- Closes one side of a sheet-steel drawer that holds a cart's electrics. Two per drawer, 80 a year.
- Floor, face and back are one bent strip of 2.3 mm sheet, 395.4 mm long inside, with inside bends of 2.3 mm radius. The drawer is 165 mm high.
- Datum: the drawer's underside at mid-length; negative is toward the face.
- A slide lies flat against the outside, held by M5 screws 26 mm up, at -137 and +53 mm.
- The lid is held by M4 screws from outside, 155 mm up, at ±150 mm.
- The drawer weighs about 19 kg, centred near mid-length, and is pulled out 500 mm.
- Dust must stay out; the outside is visible.

The side fills the open end of the bent strip, so its outline follows the inside: 395.4 mm long, 162.7 mm high, with 2.3 mm radii at the two lower corners to match the bends. Those corners close without a gap to fill.

I use the strip's own gauge, 2.3 mm DC01. Equal sheets weld cleanly at the edge and leave a flush outside for the slide. The load is small: half of 19 kg on two screws puts about 70 N on the rear one.

The sheet is too thin for good M5 threads, and nothing may stand proud under the slide. Self-clinching nuts pressed in from inside solve both, in holes of 6.4 mm for M5 and 5.4 mm for M4. The blank is flat, so left and right are the same laser cut with the nuts pressed into opposite faces.

The part in CadQuery (millimetres):

```python
"""Drawer side."""

import cadquery as cq

CLINCH = {4: (5.4, 7.9), 5: (6.4, 8.7)}  # a self-clinching nut's hole and body
DRAWER_H = 165
DRAWER_Z = 90
DRAWER_L = 400
DRAWER_T = 2.28
LID_SCREW_Y = 150
LID_SCREW_Z = 245
SLIDE_Z = 116
SLIDE_SCREW_Y = (-137, 53)
INSIDE_L = DRAWER_L - 2 * DRAWER_T

result = (
    cq.Workplane("XY")
    .box(INSIDE_L, DRAWER_H - DRAWER_T, DRAWER_T, centered=(True, False, False))
    .translate((0, DRAWER_T, 0))
    .edges("|Z")
    .edges("<Y")
    .fillet(DRAWER_T)
    .faces(">Z")
    .workplane(origin=(0, 0, 0))
    .pushPoints([(y, SLIDE_Z - DRAWER_Z) for y in SLIDE_SCREW_Y])
    .hole(CLINCH[5][0])
    .faces(">Z")
    .workplane(origin=(0, 0, 0))
    .pushPoints([(s * LID_SCREW_Y, LID_SCREW_Z - DRAWER_Z) for s in (-1, 1)])
    .hole(CLINCH[4][0])
)
```
